At the front of a greenhouse robot, two upright cheeks stand 52 mm apart and hold a small sensor that watches the floor. The part wanted here spans the cheeks, keeps them apart and carries the sensor beneath it. Each cheek is 5 mm thick and has one 3.4 mm hole, the two in line. The sensor weighs 14 g and has two M3 threads in its flat top, 8 mm deep, placed 8 mm either side of the middle between the cheeks. Expect knocks of about 50 N from hoses and feet. Ten a year.

The job is a spacer with a flat underside, so I use a plain 10 x 10 mm bar of 6061, milled to 52 mm. Its square ends set the distance between the cheeks.

Each end has an M3 thread 6 mm deep, on the bar's axis, for a screw through the cheek. Two vertical 3.4 mm holes, 8 mm either side of the middle, take the sensor's screws from above. An M3 x 16 passes the 10 mm bar and enters the sensor by 6 mm, short of its 8 mm thread. The end threads stop well before these holes.

A knock of 50 N in mid-span gives 0.65 N m. At a hole about 110 mm³ remains, so the stress is 6 MPa; the screws set the size, not the load.

CAD program (OpenSCAD, mm):

```openscad
// Nose bar.

$fn = 96;

// M3
M = 3;
PITCH = 0.5;
TAP_DRILL = 2.5;
CLEAR = 3.4;

NOSE_W = 52;
NOSE_BAR = 10;
eps = 0.01;

// A hole down from the origin, open at the top.
module drill(d, depth) {
    translate([0, 0, -depth])
        cylinder(d = d, h = depth + eps);
}

// A blind thread, drilled three pitches deeper.
module tap(depth) {
    drill(TAP_DRILL, depth + 3 * PITCH);
    drill(M, depth);
}

module nose_bar() {
    difference() {
        cube([NOSE_W, NOSE_BAR, NOSE_BAR], center = true);

        for (x = [-8, 8])
            translate([x, 0, NOSE_BAR / 2])
                drill(CLEAR, NOSE_BAR + eps);

        for (side = [-1, 1])
            rotate([0, side * 90, 0])
                translate([0, 0, NOSE_W / 2])
                    tap(6);
    }
}

nose_bar();
```
